In a rail-mounted surge protector, this conductor joins two wires of up to 10 mm² to a plug socket and carries 32 A from wire to wire, or a 30 kA surge pulse. Taking x from the product's centre, y from the pole's and z from the rail's back, it rests at z 9 in a tray 13.5 wide; the socket's foot has two 1.5 holes, 10.2 apart along x, about x 12.5, y −3.4. Two springs press the wires up at x 28.4, y ±4, z 39.3 with 43 N each, and hook in by T-shaped tails 0.7 thick at y ±3.4, z 13.9 (head 3.6 wide, neck 2.2 wide from x 22.0 to 23.3), which hold a 90 N wire pull. Two release shoes, together 2.6 thick about y 0, pass down between the wires, and their heads stop at z 40.5. A test probe comes down onto the roof's end through a 2.4 mm hole in the housing, at x 38.5 and 3.5 to one side of y 0; 500,000 are needed a year.

Wires at the top and a socket at the bottom suggest one bent strip: tongue, upright and roof, with no joint in the current's way. A strip of 1.2 × 13.2 mm gives the surge 15.8 mm², less at the keyholes.

The shoes need a 3 mm slot, which splits the roof into two fingers 5.1 mm wide, or 5.2 A/mm² at 32 A. Each is a cantilever: 43 N at 5.7 mm from the upright gives 245 N·mm on 1.22 mm³, about 200 MPa. Soft copper would bend, so I use hard CuCr1Zr, which still conducts well.

The upright has a keyhole for each tail. The head passes through the 3.8 mm upper part, then the neck drops into the 2.4 mm lower part and can't pull out. The roof's end rises as a lead-in for the wires.

Two half-sheared pegs, 1.4 mm across, place the socket for welding. A progressive die makes everything in one thickness, with bends of 1.2 mm inside radius, and the part is tinned.

The part in build123d (millimetres):

```python
"""Terminal. Roof for two wires, slotted for the pushers' shoes; upright with the springs' keyholes; tongue for the socket"""

from build123d import *

DRAFT = 0.5
PLAY = 0.2
CUT = Mode.SUBTRACT
RAIL_H = 7.5
LENGTH = 90
END = LENGTH / 2
COVER_Z = RAIL_H + 44  # height of the distribution board's cover, to DIN 43880
SHOULDER = COVER_Z - 0.3
PLATE_Z = 9
BAR_T = 1.2
BAR_W = 13.2
BAR_R = 1.2
BAR_Z, TONGUE_X, UPRIGHT_X, ROOF_Z = PLATE_Z + BAR_T / 2, 5.2, 22.7, 39.3
PILOT_X, PILOT_D = 9, 2
CAGE_X = UPRIGHT_X + BAR_T / 2
LIP = [(33, ROOF_Z + BAR_T / 2), (39.4, ROOF_Z + 3.1)]  # the roof's end rises as a lead-in and lies under the probe hole
TERMINAL_PATH = [(TONGUE_X, BAR_Z), (UPRIGHT_X, BAR_Z), (UPRIGHT_X, LIP[0][1]), *LIP]
SHOE_SLOT = 3
CLAMP_Y = 3.4
TAIL_X = 20.6
TAIL_Z = 13.9
TAIL_HEAD = (1.4, 3.6)
TAIL_NECK = 2.2
BLADE_X = 12.5
SOCKET_Y = 3.4
PEG_D, PEG_H, PEGS_X = 1.4, 0.6, (-5.1, 5.1)  # half-sheared pegs locate a socket for welding


def span(middle, size):
    return middle - size / 2, middle + size / 2


def patch(u, v, mode=Mode.ADD):
    """A rectangle between two pairs of limits, in the open sketch."""
    with Locations((sum(u) / 2, sum(v) / 2)):
        Rectangle(abs(u[1] - u[0]), abs(v[1] - v[0]), mode=mode)


def block(way, x, y, z, mode=Mode.ADD, r=0, taper=DRAFT):
    """A rib or pocket in the open part. Along `way` it narrows from the first limit to the second."""
    plane, u, v, (root, tip) = {"x": (Plane.YZ, y, z, x), "y": (Plane.ZX, z, x, y), "z": (Plane.XY, x, y, z)}[way]
    with BuildPart() as prism:
        with BuildSketch(plane.offset(root)) as outline:
            patch(u, v)
            if r:
                fillet(outline.vertices(), r)
        extrude(amount=tip - root)
        if taper:
            draft(prism.faces().filter_by(plane, reverse=True), plane.offset(root), taper if tip > root else -taper)
    add(prism.part, mode=mode)


def bent_strip(plane, path, thickness, radius, width):
    """Strip metal bent along a centre line."""
    with BuildPart() as strip:
        with BuildSketch(plane):
            with BuildLine():
                FilletPolyline(*path, radius=radius + thickness / 2)
            trace(line_width=thickness)
        extrude(amount=width / 2, both=True)
    return strip.part


def pegs(x, y):
    """Two half-sheared pegs for the socket at x, y, in the open bar."""
    with Locations([(x + offset, y, PLATE_Z + PEG_H / 2) for offset in PEGS_X]):
        Cylinder(PEG_D / 2, PEG_H, mode=CUT)
        with Locations((0, 0, BAR_T)):
            Cylinder(PEG_D / 2, PEG_H)


def keyhole():
    """The hole for a clamp spring's tail, from its sill up: the head passes above, and the neck drops in below."""
    neck, head = (TAIL_NECK + PLAY) / 2, (TAIL_HEAD[1] + PLAY) / 2
    half = [(neck, 0), (neck, 0.8), (head, 0.8), (head, 2)]
    return half + [(-y, z) for y, z in reversed(half)]


with BuildPart() as terminal:
    add(bent_strip(Plane.XZ, TERMINAL_PATH, BAR_T, BAR_R, BAR_W))
    block("z", (TAIL_X, END), span(0, SHOE_SLOT), (ROOF_Z - BAR_R, SHOULDER), CUT, taper=0)
    with BuildSketch(Plane.YZ.offset(CAGE_X)):
        with Locations((-CLAMP_Y, TAIL_Z), (CLAMP_Y, TAIL_Z)):
            Polygon(*keyhole(), align=None)
    extrude(amount=-BAR_T, mode=CUT)
    pegs(BLADE_X, -SOCKET_Y)
    with Locations((PILOT_X, SOCKET_Y, BAR_Z)):
        Cylinder(PILOT_D / 2, BAR_T, mode=CUT)

result = terminal.part
```
